In a robot joint, the motor sits in a sleeve. This part closes the sleeve's open end, carries the shaft's rear bearing and guides the brake pin.

Datum: the joint's axis and the sleeve's end face, outward positive.
- Sleeve: 70 mm bore, 86 mm outside, three M3 threads on a 78 mm circle at 110°, 230° and 350°.
- The motor's stator fills the bore up to -3 and must be pushed home to there.
- Bearing 25 x 37 x 7, from -3 to +4. Its outer ring floats under a wave spring, 0.8 mm high when fitted, that presses it inward with 60 N.
- The 25 mm shaft runs on outward. A brake wheel turns on it from +11.
- The brake pin, 5 mm, slides parallel to the axis on the 78 mm circle at 150°. Caught, it takes 45 N sideways, 12 mm from the datum, and about 1 kN for an instant if that happens at full speed.
- A circuit board stands on three M3 spacers on the same circle at 60°, 180° and 300°.
- 900 a year.

Everything here depends on the bearing being true to the motor's bore. A turned aluminium disc allows that: the bearing seat and the locating spigot both open toward the motor, so one clamping cuts both.

The spigot is 3 mm long and 0.05 mm smaller than the 70 mm bore. Its end face meets the stator and pushes it home as the screws are tightened.

The bearing seat is 7.8 mm deep, for the bearing's 7 and the spring's 0.8. A lip 2.2 mm thick with a 30.2 mm bore closes it; the spring pushes against that lip, and the shaft passes freely.

The plate is 7 mm thick, which is also the pin's guide length. 45 N acting 5 mm above the surface presses the reamed 5 mm hole with about 11 MPa at its edge. An instant's 1 kN makes that 240, near yield, and needs a test.

All seven holes share one circle and are drilled in one setting.

CAD program (FreeCAD, mm):

```python
"""Large rear flange. Carries the brake, the board and the rear bearing, which floats on a wave spring.

The sleeve's end face, the brief's datum, lies at z = 13 here; +z points outward."""

from math import cos, radians, sin

import FreeCAD as App
import Part
from FreeCAD import Vector

cap_screw = 3
motor_r, sleeve_r, sleeve_top, spigot_length = 35, 43, 13, 3
bearing, bearing_split = (25, 37, 7), 14.4
brake_pin = 5
post_r = 39
CAP_BOSS_ANGLE = 150
PILOT_PLAY = 0.025
LEAD_IN = 0.5
REAR_PLATE, PRELOAD_GAP = 7, 0.8
REAR_SCREWS, BOARD_POSTS, BRAKE_ANGLE = (110, 230, 350), (60, 180, 300), CAP_BOSS_ANGLE
CLEARANCE = {3: 3.4}


def polar(r, angle, z=0):
    return Vector(r * cos(radians(angle)), r * sin(radians(angle)), z)


def turned(points):
    """Revolves (radius, z) points about z; a third number chamfers that corner."""
    path = []
    for before, p, after in zip([points[-1], *points], points, [*points[1:], points[0]]):
        corner = Vector(p[0], 0, p[1])
        if len(p) > 2:
            for q in (before, after):
                way = Vector(q[0], 0, q[1]) - corner
                path.append(corner + way * (p[2] / way.Length))
        else:
            path.append(corner)
    profile = Part.Face(Part.makePolygon([*path, path[0]]))
    return profile.revolve(Vector(0, 0, 0), Vector(0, 0, 1), 360)


def through_hole(angle, d):
    """A drill through the plate, on the circle of the posts."""
    return Part.makeCylinder(d / 2, REAR_PLATE + 1, polar(post_r, angle, sleeve_top - 0.5))


# The top of the rear flange.
deck_z = sleeve_top + REAR_PLATE

rear_flange_holes = [
    *[through_hole(a, CLEARANCE[cap_screw]) for a in REAR_SCREWS],
    *[through_hole(a, cap_screw) for a in BOARD_POSTS],  # tapped, at the thread's full diameter
    through_hole(BRAKE_ANGLE, brake_pin),  # reamed
]

floor = sleeve_top - spigot_length + bearing[2] + PRELOAD_GAP
bottom, seat, lip, spigot = sleeve_top - spigot_length, bearing[1] / 2, bearing_split + 0.7, motor_r - PILOT_PLAY
part = turned([(seat, bottom, LEAD_IN), (spigot, bottom, LEAD_IN), (spigot, sleeve_top), (sleeve_r, sleeve_top),
               (sleeve_r, deck_z, 0.3), (lip, deck_z), (lip, floor), (seat, floor)])

result = part.cut(rear_flange_holes)
Part.show(result)
```
